Behind the port of a keystone jack, this part holds eight wire-cutting blades, guides the cap that presses wires onto them, and latches the jack in its panel. Datum: middle of the jack's face, y rearward, z up, mm.

- Blades: 0.4 thick, 2.0 wide, at |x| 3.7, z 2.4, -0.1, -2.6 and -5.1. Shoulders at y 17.2, each pushed forward with 40 N. Tails 0.6 wide, offset 0.45 down (up in the lowest row), go on to a board whose back is at y 13.8.
- Body: bore |x| 6.4, |z| 7.15; ends at y 16.5 in lugs that reach |z| 9.8, the upper two 8.5 apart; side windows 1.8 x 5 at y 13.2.
- Cap: 10.0 x 14.8, seats at y 19.5; groove 1.8 wide in its top, gate mark below. It must enter one way only.
- Panel: upper edge z 10.6, front y 7.7, up to 2 thick. Posts stand at |x| 5. Finger release; keep a light pressure on the edge.
- Jaws close outside |x| 6.4.
- Insulating, V-0; 500,000 a year.

A latch that flexes and blades that must be insulated suit one moulding in polycarbonate V0.

The blades push with 320 N in all. They stand in slots in a deck whose two ribs make it 3.4 mm deep, and flanges pass the load to the body's lugs, so the board's solder is spared. Barbs in the side windows keep the block from backing out.

The latch arm is 8.2 mm wide, 1.2 mm thick and 8.8 mm long from root to teeth. Dipping 1.0 mm strains it 1.5 x 1.2 x 1.0 / 8.8² = 2.3 %, fair for a few operations. With the arm unbent, two teeth rise 1.0 mm above the panel's edge. A wedge behind each, 0.25 mm high on an arm that itself stands 0.05 mm over the edge, keeps the arm bent by 0.3 mm and so presses on the edge. That leaves 0.7 mm of tooth to hold the panel.

To the rear a socket guides the cap. A key of 1.2 x 0.8 mm fits the cap's groove, and a slot opposite clears the gate mark.

CAD program (CadQuery, mm):

```python
"""IDC block."""

from math import radians, tan
import cadquery as cq

DRAFT = 0.5
PLAY, GAP = 0.1, 0.15  # a side, between pieces that nest and pieces that pass
BREAK_R = 0.2
WALL = 1.1  # of the mouldings
NOSE_R = 0.6
PANEL_FRONT = 7.7
WINDOW_Y, WINDOW_L, WINDOW_H = 13.2, 1.8, 5
ROOM_X, ROOM_Z = 6.4, 7.15  # half sizes
BARB = 0.3
BOARD_LOW = -5.8
BOARD_T = 1
BOARD_Y = 12.8
BOARD_BACK = BOARD_Y + BOARD_T
IDC_T = 0.4
IDC_W = 2
IDC_X = 3.7
IDC_Y = 17.2
IDC_TOP = 2.4
IDC_PITCH = 2.5
IDC_TAIL_W = 0.6
IDC_OFFSET = 0.45
IDC_ROWS = [IDC_TOP - row * IDC_PITCH for row in range(4)]
IDC_AT = [(side * IDC_X, z, turn) for side in (-1, 1) for z, turn in zip(IDC_ROWS, (1, 1, 1, -1))]  # the lowest are turned over
IDC_TAILS = [(x, z - turn * IDC_OFFSET) for x, z, turn in IDC_AT]
BLOCK_X, BLOCK_IN, BLOCK_FRONT, FLANGE_IN, FLANGE_TOP = 6.25, 5.15, 12, 5.9, 8.9
DECK_Y, DECK_BACK, BOSS_X, STANDOFF_X = 18.3, 19.5, 4.5, 2.3
GUIDE_Z = 7.55
GUIDE_KEY_W = 1.2
GUIDE_KEY_H = 0.8
GATE_SLOT = 3
CATCH_H, BLOCK_CATCH = WINDOW_H - 2 * BREAK_R, WINDOW_Y + WINDOW_L / 2 - PLAY
LATCH_W, LATCH_TIP, LATCH_LOW, LATCH_LIP = 9.8, 5.7, 9.7, 9.9
LATCH_TOP = 10.65
LATCH_KNEE = 11
LATCH_ROOT = 9.1
LATCH_T = 1.2
LATCH_ARM_W, LATCH_HEAD_END = 8.2, 10.1  # narrower behind the head, to pass between the body's lugs
TOOTH_W, TOOTH_TOP, TOOTH_BULGE, TOOTH_R = 2.8, 11.6, (6.5, 11.1), 3.5
TOOTH_RAKE = 0.1  # keeps the teeth square to the panel when the cable is pulled
LATCH_PRELOAD = 0.25  # the panel's edge rests on a wedge behind each tooth, so that the latch presses the body onto the earthed panel
CAP_BACK = 24.1
LUG_TOP = 9.8
BODY_END = 16.5
SIDES = (-1, 1)


def slope(degrees):
    return tan(radians(degrees))


def span(size, middle=0):
    return middle - size / 2, middle + size / 2


def mirrored(half):
    """A whole plan from its right half."""
    return half + [(-u, v) for u, v in reversed(half)]


def across(corners, x):
    """Extrudes a side view (y, z) between two values of x."""
    return cq.Workplane("YZ", origin=(x[0], 0, 0)).polyline(corners).close().extrude(x[1] - x[0])


def along(x, z, y, draft=DRAFT):
    """Extrudes a rectangle, between two values of x and of z, from y[0] to y[1], narrowing by the draft."""
    way = 1 if y[1] > y[0] else -1
    plane = cq.Plane(origin=(sum(x) / 2, y[0], sum(z) / 2), xDir=(1, 0, 0), normal=(0, way, 0))
    return cq.Workplane(plane).rect(abs(x[1] - x[0]), abs(z[1] - z[0])).extrude(abs(y[1] - y[0]), taper=draft)


def upward(corners, z):
    """Extrudes a plan (x, y) between two values of z."""
    return cq.Workplane("XY", origin=(0, 0, z[0])).polyline(corners).close().extrude(z[1] - z[0])


skirt, boss = ROOM_Z - GAP, IDC_Y - WALL
side_view = [(BLOCK_FRONT, skirt - PLAY), (BODY_END, skirt), (BODY_END, FLANGE_TOP), (CAP_BACK, GUIDE_Z + WALL)]
barb = [(BLOCK_X - PLAY / 2, BLOCK_FRONT), (BLOCK_X, WINDOW_Y - WINDOW_L / 2 + GAP), (ROOM_X + BARB, BLOCK_CATCH - BREAK_R), (ROOM_X + BARB, BLOCK_CATCH)]
nose = [(LATCH_TIP, LATCH_LIP), (LATCH_TIP, LATCH_LOW)]

# A tub whose flanges stand on the body's lugs, so that the wires' push passes the board by; its barbs show in the windows
plan = [*barb[:2], (BLOCK_X, BODY_END), (BLOCK_X - (CAP_BACK - BODY_END) * slope(DRAFT), CAP_BACK)]
mouth = [(BLOCK_IN, BLOCK_FRONT), (BLOCK_IN - (BODY_END - BLOCK_FRONT) * slope(DRAFT), BODY_END)]
block = (
    across(side_view + [(y, -z) for y, z in reversed(side_view)], span(2 * BLOCK_X))
    .intersect(upward(mirrored(plan), span(2 * LUG_TOP)))
    .union(upward(mirrored(barb), span(CATCH_H)))
    .cut(along(span(2 * BLOCK_IN), span(2 * FLANGE_IN), (BLOCK_FRONT, DECK_Y)))
    .cut(upward(mirrored(mouth), span(2 * ROOM_Z)))
)

# A keyed socket guides the cap and keeps the wires' cut ends from the jaws
block = block.cut(along(span(2 * BLOCK_IN), span(2 * GUIDE_Z), (CAP_BACK, DECK_BACK)))
block = block.union(along(span(GUIDE_KEY_W), (GUIDE_Z - GUIDE_KEY_H, GUIDE_Z + WALL / 2), (DECK_BACK, CAP_BACK)))

# The vestige of the cap's gate runs in a slot opposite the key
block = block.cut(along(span(GATE_SLOT), (-LUG_TOP, -FLANGE_IN), (CAP_BACK, DECK_BACK)))

# Two ribs stiffen the deck and back the board, clear of the plug contacts' solder
for side in SIDES:
    block = block.union(along((side * (STANDOFF_X - WALL / 2), side * BOSS_X), span(2 * (FLANGE_IN + PLAY)), (DECK_Y, boss)))
    for top, front in ((IDC_TOP, BOARD_BACK), (FLANGE_IN, BOARD_BACK + WALL)):
        block = block.union(along(span(WALL, side * STANDOFF_X), (BOARD_LOW, top), (DECK_Y, front)))

# Each IDC stands on its shoulders in a slot
for (x, z, _), (_, tail) in zip(IDC_AT, IDC_TAILS):
    block = block.cut(along(span(IDC_T + PLAY, x), span(IDC_W + PLAY, z), (DECK_BACK, IDC_Y)))
    block = block.cut(along(span(IDC_T + 2 * PLAY, x), span(IDC_TAIL_W + PLAY, tail), (IDC_Y, boss), draft=0))

# Keystone panel latch, with a tooth at each side of its head; the head's wings pass over the body's lugs on their way in
arm_view = [*nose, (LATCH_KNEE, LATCH_LOW - BREAK_R), (BODY_END, LATCH_ROOT - LATCH_T), (DECK_Y, LATCH_ROOT - LATCH_T), (DECK_Y, FLANGE_TOP - PLAY),
            (BODY_END, LATCH_ROOT), (LATCH_KNEE, LATCH_TOP - PLAY), (PANEL_FRONT, LATCH_TOP), (LATCH_TIP + NOSE_R, LATCH_TOP)]
head_view = [nose[0], (LATCH_HEAD_END, LATCH_LIP), (LATCH_HEAD_END, LATCH_TOP - PLAY), (PANEL_FRONT, LATCH_TOP + LATCH_PRELOAD),
             (PANEL_FRONT + TOOTH_RAKE, TOOTH_TOP), (PANEL_FRONT - TOOTH_RAKE, TOOTH_TOP), TOOTH_BULGE]
arm = (
    across(arm_view, span(LATCH_ARM_W))
    .edges("|X")
    .filter(lambda edge: abs(edge.Center().y - LATCH_KNEE) < 0.01)
    .fillet(6)
)
head = (
    across(head_view, (LATCH_W / 2 - TOOTH_W, LATCH_W / 2))
    .edges("|X")
    .edges(cq.selectors.NearestToPointSelector(((LATCH_W - TOOTH_W) / 2, *TOOTH_BULGE)))
    .fillet(TOOTH_R)
)
block = block.union(arm).union(head).union(head.mirror("YZ"))

result = block
```
